The conveyor module on our robot needs a front panel that comes off without disturbing the guards beside it. Datum: deck top, mid-width; depths are measured back from the module's front plane.

Guard posts leave ±222.5 mm. Two 8 mm pins stand 6 mm out of the deck at x ±150, 12 deep. The conveyor's walls have inner faces at x ±222, each tapped M4 285 up and 9 deep, reached from the belt side. The belt turns at 27 mm radius about an axis 318 up, 40 deep.

A 260 mm wide gate slides up and down behind the panel, its face 4 deep. Beside it, from x ±133 outward, finger bars begin 16 deep, 280 up; from that front edge their underside slopes down and back, to 267 up at 37 deep. An optical link looks out 205 up, through two 9 mm eyes at x ±10; a separate pane goes behind its opening. No load but knocks. White, 200 a year.

Stiffness against knocks comes from folds, not thickness: 1.2 mm DC01, laser-cut and folded on all four sides, then powder-coated white. It is 443 mm wide, 1 mm clear of each guard post. The side flanges also enter between the conveyor's walls, which stand just 444 mm apart; a panel of that full width would leave nothing for the paint, some 0.15 mm over both sides, or for the tolerance of the folds. At 443 mm the flanges stand 0.5 mm clear of each wall before paint, and the screws draw the ears out to the walls.

The foot flange has two 9 mm holes that drop over the deck pins. The panel sits 3.5 mm above the deck, so the pins reach 1.3 mm through, and a 4 mm lift frees it. At the top an ear on each side flange reaches 285 mm up to the M4 screw in the conveyor's wall, so two screws hold the whole panel.

The top edge is 280 mm up, with a 12 mm lip folded back toward the finger bars. The lip is cut away over the middle 266 mm, where the gate passes with 3 mm each side. The side flanges are 22 mm deep but cut back to 14.5 near the top, to clear the finger bars. A 48 x 18 mm opening serves the optical link.

The model, in FreeCAD:

```python
"""Front panel. An ear on each side flange is screwed to the conveyor's side.

Heights count from the floor, with the deck's top at z = 272; the module's front plane is y = -340, and y grows toward the rear.
"""

import FreeCAD as App
import Part
from FreeCAD import Vector

SIDES = (1, -1)  # right and left
RIGHT = Vector(1, 0, 0)
UP = Vector(0, 0, 1)
CLEAR = {3: 3.4, 4: 4.5, 5: 5.5, 6: 6.6, 8: 9}  # ISO 273, medium


def grid(us, vs):
    return [(u, v) for u in us for v in vs]


def pm(size):
    return (size, -size)


CORNER_Y = 300
PANEL_PINS = grid(pm(150), pm(328))
MODULE_L = 680
MODULE_Y = MODULE_L / 2
MODULE_Z = 275.5
END_PANEL_TOP = 552
GAP_X = 222
END_PANEL_X = GAP_X - 0.5  # room for paint and folds between the conveyor's walls
SKIN_T, SKIN_R, SKIN_FLANGE = 1.2, 1.2, 22
WINDOW = (48, 18)
WINDOW_Z = 477
GATE_W = 260
END_PANEL_SCREWS, END_PANEL_EAR = [(-331, 557)], 11  # reached from the belt's end, with the guards on
NIP_L = GAP_X - GATE_W / 2 - 3


def block(xs, ys, zs):
    spans = (xs, ys, zs)
    return Part.makeBox(*(abs(b - a) for a, b in spans), Vector(*(min(span) for span in spans)))


def rounded(xs, ys, zs, r):
    """A piece of sheet with rounded corners; its short edges run through the thickness."""
    sheet = block(xs, ys, zs)
    return sheet.makeFillet(r, [e for e in sheet.Edges if abs(e.Length - SKIN_T) < 1e-6])


def folded(points, t, r):
    """Section of a sheet with square bends: the outer face runs through points, the metal lies inside, r is the inner radius."""
    runs = [(b - a).normalize() for a, b in zip(points, points[1:])]

    def face_line(start, end, radius):
        edges = []
        for corner, v, w in zip(points[1:-1], runs, runs[1:]):
            centre = corner + (w - v) * (r + t)
            a, b = centre - w * radius, centre + v * radius
            middle = centre + (v - w).normalize() * radius
            edges += [Part.LineSegment(start, a).toShape(), Part.Arc(a, middle, b).toShape()]
            start = b
        return edges + [Part.LineSegment(start, end).toShape()]

    first, last = points[0], points[-1]
    inner_first, inner_last = first + runs[1] * t, last - runs[-2] * t
    outer = face_line(first, last, r + t)
    inner = face_line(inner_first, inner_last, r)
    ends = [Part.LineSegment(last, inner_last).toShape(), Part.LineSegment(inner_first, first).toShape()]
    return Part.Face(Part.Wire([*outer, ends[0], *inner[::-1], ends[1]]))


def end_panel(top, flange_top):
    """Hooks over two pins in the deck; top is the upper end of its section."""
    y, back, bend = -MODULE_Y, SKIN_FLANGE - MODULE_Y, SKIN_R + SKIN_T
    low = MODULE_Z + bend + SKIN_T
    half = END_PANEL_X - bend - SKIN_T
    section = folded([Vector(-half, *p) for p in [*top, (y, MODULE_Z), (back, MODULE_Z)]], SKIN_T, SKIN_R)
    across = folded(
        [Vector(*p, low) for p in [(-END_PANEL_X, back), (-END_PANEL_X, y), (END_PANEL_X, y), (END_PANEL_X, back)]],
        SKIN_T,
        SKIN_R,
    )
    panel = section.extrude(RIGHT * (2 * half)).fuse(across.extrude(UP * (flange_top - low))).removeSplitter()
    pins = [Part.makeCylinder(CLEAR[8] / 2, 2 * SKIN_T, Vector(*p, MODULE_Z - SKIN_T), UP) for p in PANEL_PINS if p[1] < 0]
    return panel.cut(pins)


ear_y, ear_z = END_PANEL_SCREWS[0]
part = end_panel(grid((12 - MODULE_Y, -MODULE_Y), [END_PANEL_TOP]), END_PANEL_TOP - SKIN_R - 2 * SKIN_T)
ears = [
    rounded(
        (s * END_PANEL_X, s * (END_PANEL_X - SKIN_T)),
        (ear_y - END_PANEL_EAR / 2, ear_y + END_PANEL_EAR / 2),
        (ear_z - 2.5 * END_PANEL_EAR, ear_z + END_PANEL_EAR / 2),
        4,
    )
    for s in SIDES
]
part = part.fuse(ears).removeSplitter()
part = part.cut([Part.makeCylinder(CLEAR[4] / 2, 2 * GAP_X, Vector(-GAP_X, y, z), RIGHT) for y, z in END_PANEL_SCREWS])
part = part.cut(block(pm(GAP_X), (ear_y + END_PANEL_EAR / 2, 0), (END_PANEL_TOP - END_PANEL_EAR, END_PANEL_TOP)))  # clears the nip guards
part = part.cut(block(pm(GAP_X - NIP_L), (-MODULE_Y, -CORNER_Y), (END_PANEL_TOP - SKIN_R - SKIN_T, END_PANEL_TOP)))  # the gate passes here
window_w, window_h = WINDOW
part = part.cut(
    rounded(pm(window_w / 2), (-MODULE_Y, SKIN_T - MODULE_Y), (WINDOW_Z - window_h / 2, WINDOW_Z + window_h / 2), 1.5)
)

result = part.removeSplitter()
Part.show(result)
```
